Once a dispenser is calibrated, this small key locks its adjusting screw and, when exposed, shows that the factory setting has been opened. Zero is the floor of an octagonal recess in the mount, 16 mm across flats and 1.5 mm deep, with a Ø12 hole through it. The adjusting screw's top lies 2 mm below, varying by 0.75 mm either way, and has a hexagon socket 4.1 mm across flats and 4.5 mm deep, with the piston's head below it. A cap above holds the key down with a ring, Ø9.4 inside, 1.7 mm up; inside that ring there is room up to 4.5 mm. The ring belongs to the cap's cover, Ø19, which is torn out for good when the setting is first opened. Users lift the key out by hand, turn the screw, and put it back. It goes through the autoclave at 121 °C. We need 20,000 a year.

The two sockets define the lock: an eight-sided plate above and a six-sided key below. Together they fit in 24 positions, so the screw can be locked every 15°.

The plate is 15.8 mm across flats and 1.5 mm thick, flush with the recess, where the cap's ring keeps it down with 0.2 mm to spare until the cover is torn out. After that a plain key would drop out when the dispenser is turned over, as its plate is 0.1 mm loose a side. The six-sided key therefore has a round groove, Ø2.5 at its bottom and 1.3 mm wide, starting 3.1 mm below the plate, with an EPDM O-ring 2.5 × 1 mm in it. The socket squeezes the ring's cord from 1 to 0.8 mm, which holds the key at every height of the screw and still lets it be pulled out by hand. With the screw at its lowest, 0.95 mm of the hexagon is left in the socket to lock it. The groove needs slides in the mould, but PP ribs on the plate would be crushed in the autoclave and lose their grip. The key is 3.9 mm across flats and 5 mm long. With the screw at its lowest it still enters the socket by 2.25 mm, and at its highest it does not reach the bottom.

A tab 8 mm long, 1.4 mm thick and 2.6 mm high gives the fingers a hold and fits inside the cap's ring.

PP is enough for a part that carries hardly any load, and it stands the autoclave. Coloured red, it is easily seen. It is moulded with the gate on the key's end, which touches nothing.

The part in CadQuery (millimetres):

```python
"""Flag. Six sides in the adjuster and eight in the mount lock the calibration every 15 degrees, 1 microlitre."""

import math

import cadquery as cq

PLAY = 0.2  # across the flats, between the plate and its recess
KEY_AF = 4
GROOVE_D = 2.5  # for an O-ring 2.5 x 1, which holds the key in the screw's socket
GROOVE_W = 1.3
GROOVE_AT = 3.1  # below the plate, so the ring is in the socket at every height of the screw
MOUNT_TOP = 10.5
FLAG_AF = 16
FLAG_Z = 9

top = MOUNT_TOP - FLAG_Z
flag = (
    cq.Workplane("XY")
    .transformed(rotate=(0, 0, 22.5))
    .polygon(8, (FLAG_AF - PLAY) / math.cos(math.pi / 8))
    .extrude(top)
)
key = cq.Workplane("XY").polygon(6, (KEY_AF - 0.1) / math.cos(math.pi / 6)).extrude(-5)
groove = cq.Workplane("XY", origin=(0, 0, -GROOVE_AT)).circle(KEY_AF).circle(GROOVE_D / 2).extrude(-GROOVE_W)
key = key.cut(groove)
tab = cq.Workplane("XY", origin=(0, 0, top)).slot2D(8, 1.4).extrude(2.6)  # tab to lift it by

result = flag.union(key).union(tab)
```
